Design the panel that closes the underside of a clockwork toy's case and carries its movement. It lies in a rebate of 186 x 91 mm, 3.5 mm deep from the table. Measured from the rebate's centre, seen from above with y to the back, the case has pilot holes of 1.4 mm, 5.5 mm deep, at x ±62, y ±40.5. Two beech blocks, 104 x 9 mm, stand on the panel's inner face at y 0 and y 30.3; each has 1.4 mm pilot holes at x -18 and x 72, which set the place of the movement and of a rod that rises through the case's lid. A repairer must be able to free the case while the blocks stay on. The toy is used in heated rooms through all seasons; 500 panels are needed a year.

Plywood suits this panel because it holds its size: a solid board 90 mm wide could move by most of a millimetre over the seasons and carry the rod with it. It is sawn to 185 x 90 mm, which leaves 0.5 mm of play on every side, so it drops into the rebate without fitting.

At 3 mm thick it sits 0.5 mm above the table. An 8 mm screw then reaches 5 mm into the 5.5 mm pilots. Eight 2.2 mm holes take 2 mm screws, four for the case and four for the blocks. All are countersunk to 4.1 mm from below, so no head scratches the table. Only the four that hold the case come out for service.

The model, in build123d:

```python
"""Bottom. Its z points down, away from the case."""

from build123d import *

CASE_L = 176
CASE_W = 81
BOTTOM_T = 3
BOTTOM_LAP = 5
BOTTOM_PLAY = 0.5
BOTTOM_SCREW_X = 62
BLOCK_X = 27
BLOCK_SCREW_X = 45
FRONT_FOOT_Y, BACK_FOOT_Y = 0, 30.3
HIGH = (Align.CENTER, Align.CENTER, Align.MAX)
BOTTOM_L, BOTTOM_W = CASE_L + 2 * (BOTTOM_LAP - BOTTOM_PLAY), CASE_W + 2 * (BOTTOM_LAP - BOTTOM_PLAY)
BOTTOM_SCREWS = [(sx * BOTTOM_SCREW_X, sy * CASE_W / 2) for sx in (-1, 1) for sy in (-1, 1)]
BOTTOM_HOLE, BOTTOM_SINK = 2.2, 4.1
BLOCK_SCREWS = [(BLOCK_X + side * BLOCK_SCREW_X, y) for side in (-1, 1) for y in (FRONT_FOOT_Y, BACK_FOOT_Y)]  # they place the movement in the case
BOTTOM_HOLES = [(x, -y) for x, y in BOTTOM_SCREWS + BLOCK_SCREWS]

with BuildPart() as bottom:
    Box(BOTTOM_L, BOTTOM_W, BOTTOM_T, align=HIGH)
    with Locations(BOTTOM_HOLES):
        CounterSinkHole(BOTTOM_HOLE / 2, BOTTOM_SINK / 2, counter_sink_angle=90)

result = bottom.part
```
